A small double-bladed axe for a toy robot's hand, which a child of five can pull out and push back many times. It should look like flames between two blades, in the robot's orange.

- It fits a socket in the top of the fist: 7.5 mm across at the mouth, narrowing by 2° on each side, 11.5 mm deep.
- It must hold without rattling even when the sizes of socket and axe vary by a few hundredths of a millimetre.
- 10 g at most, because the arm is held up by friction.
- EN 71-1: no sharp edges or points.
- It may be dropped, stepped on or bent by hand.
- 100,000 are needed a year, and the maker wants few moving cores in its moulds.

A taper seats itself, so the axe has a tapered peg that matches the socket's 2° and is 0.08 mm larger. An error of 0.05 mm only shifts its seat by 0.05/(2 × tan 2°) = 0.7 mm. The blades start 1.5 mm above the socket's mouth, so they never touch the fist first and keep the peg from wedging.

The peg enters 9.5 mm of the 11.5 mm depth and cannot strike the bottom. It is bored from below to walls of 1.4 to 1.9 mm, because a solid peg would sink and lose its fit. That bore needs the mould's one moving core.

The head is 50 mm wide and mostly 3 mm thick, with raised panels that bring it to 4.4 mm. Its sides lean back 12° from a parting through the middle, which leaves blunt edges. In ABS it weighs about 1,130 mm² × 3.5 mm × 1.05 mg/mm³ = 4 g, and ABS bends before it breaks.

The model, in FreeCAD:

```python
"""Axe. It stands along +Y, and its origin is the foot of the blades, 1.5 mm above the socket's mouth."""

import math
import FreeCAD as App
import Part
from FreeCAD import Vector

RIB_DRAFT = 0.6  # degrees, on the bore
TIGHT = 0.04  # interference of a pressed peg, on each side
S = "smooth"  # marks a point that an outline passes without a corner
GRIP_D = {"right": 7.5, "left": 9}
GRIP_L = 9.5
GRIP_TAPER = 2
AXE_LIFT = 1.5
AXE = [(0, 35.5), (2, 33), (4.5, 34), (8, 30.5), (10.5, 25.5), (16, 25), (17.5, 32), (21, 34), (24.3, 27, S), (25.2, 20, S), (23, 12.5, S), (19, 9.5), (17, 15), (12, 13), (12.5, 4), (7, 3.5), (7, 0)]
AXE_RELIEFS = ([(1, 20), (2, 27, S), (4.7, 32.3), (7, 29.5), (7.5, 23)], [(5, 17), (10, 23.5), (18.5, 23.5), (18.5, 17), (10.5, 14)], [(6, 12), (10.7, 11.5), (11, 5.3), (6, 5)])


def tan(degrees):
    return math.tan(math.radians(degrees))


def polar(centre, r, degrees):
    return (centre[0] + r * math.cos(math.radians(degrees)), centre[1] + r * math.sin(math.radians(degrees)))


def bearing(a, b):
    return math.degrees(math.atan2(b[1] - a[1], b[0] - a[0]))


def flipped(outline):
    return [(-p[0], *p[1:]) for p in reversed(outline)]


def both(half):
    """A symmetric outline from its right half."""
    return half + flipped([p for p in half if p[0]])


def pairs(*outlines):
    return [side for outline in outlines for side in (outline, flipped(outline))]


def inset(outline, d):
    """The outline with every side moved inward by d."""
    count = len(outline)
    turn = math.copysign(1, sum(outline[i - 1][0] * p[1] - p[0] * outline[i - 1][1] for i, p in enumerate(outline)))
    out = []
    for i, p in enumerate(outline):
        a, b = (polar((0, 0), turn, bearing(*side) + 90) for side in ((outline[i - 1], p), (p, outline[(i + 1) % count])))
        mitre = d / max(1 + a[0] * b[0] + a[1] * b[1], 0.15)
        out.append((p[0] + mitre * (a[0] + b[0]), p[1] + mitre * (a[1] + b[1]), *p[2:]))
    return out


def edge(run):
    """A line through two points, an arc through three, or a spline through more."""
    if len(run) == 2:
        return Part.LineSegment(*run).toShape()
    if len(run) == 3:
        return Part.Arc(*run).toShape()
    curve = Part.BSplineCurve()
    curve.interpolate(run)
    return curve.toShape()


def sides(outline, h):
    """The edges of an outline at height h."""
    points = [Vector(p[0], p[1], h) for p in outline]
    corners = [i for i, p in enumerate(outline) if len(p) == 2]
    return [edge((points * 2)[a : b + 1]) for a, b in zip(corners, corners[1:] + [corners[0] + len(points)])]


def flank(low, high):
    """The face between two edges: flat between lines, and ruled between curves."""
    if isinstance(low.Curve, Part.Line):
        a, b = (v.Point for v in low.Vertexes)
        d, c = (v.Point for v in high.Vertexes)
        return Part.Face(Part.makePolygon([a, b, c, d, a]))
    return Part.makeRuledSurface(low, high)


def prism(outline, h0, h1, draft):
    """True to the outline at h0, and narrower by the draft toward h1."""
    low = sides(outline, h0)
    high = sides(inset(outline, abs(h1 - h0) * tan(draft)), h1)
    flanks = [flank(*pair) for pair in zip(low, high)]
    return Part.Solid(Part.Shell([Part.Face(Part.Wire(low)), *flanks, Part.Face(Part.Wire(high))]))


def cone(base, way, d, length, draft):
    """The same for a circle of diameter d."""
    return Part.makeCone(d / 2, d / 2 - length * tan(draft), length, base, way)


def grip_peg(mouth, way, d, before, length):
    """A peg or its socket, of diameter d at the mouth, and tapered along the way in."""
    return cone(mouth - way * before, way, d + 2 * before * tan(GRIP_TAPER), before + length, GRIP_TAPER)


def axe_bore():
    """It cores the peg out."""
    return cone(Vector(0, -0.5, 0), Vector(0, -1, 0), GRIP_D["right"] - 3.6, 24.5, -RIB_DRAFT)


parts = []
for way in (-1, 1):
    parts.append(prism(both(AXE), 0, way * 1.5, 12))
    parts += [prism(o, way * 1.2, way * 2.2, 25) for o in pairs(*AXE_RELIEFS)]
    parts.append(prism(both([(0, 19), (4.5, 15), (4.5, 1)]), way * 1.2, way * 2.2, 25))
parts.append(grip_peg(Vector(0, -AXE_LIFT, 0), Vector(0, -1, 0), GRIP_D["right"] + 2 * TIGHT, AXE_LIFT + 1, GRIP_L))

axe = parts[0].multiFuse(parts[1:]).removeSplitter()
axe = axe.cut(axe_bore()).removeSplitter()

result = axe
Part.show(result)
```
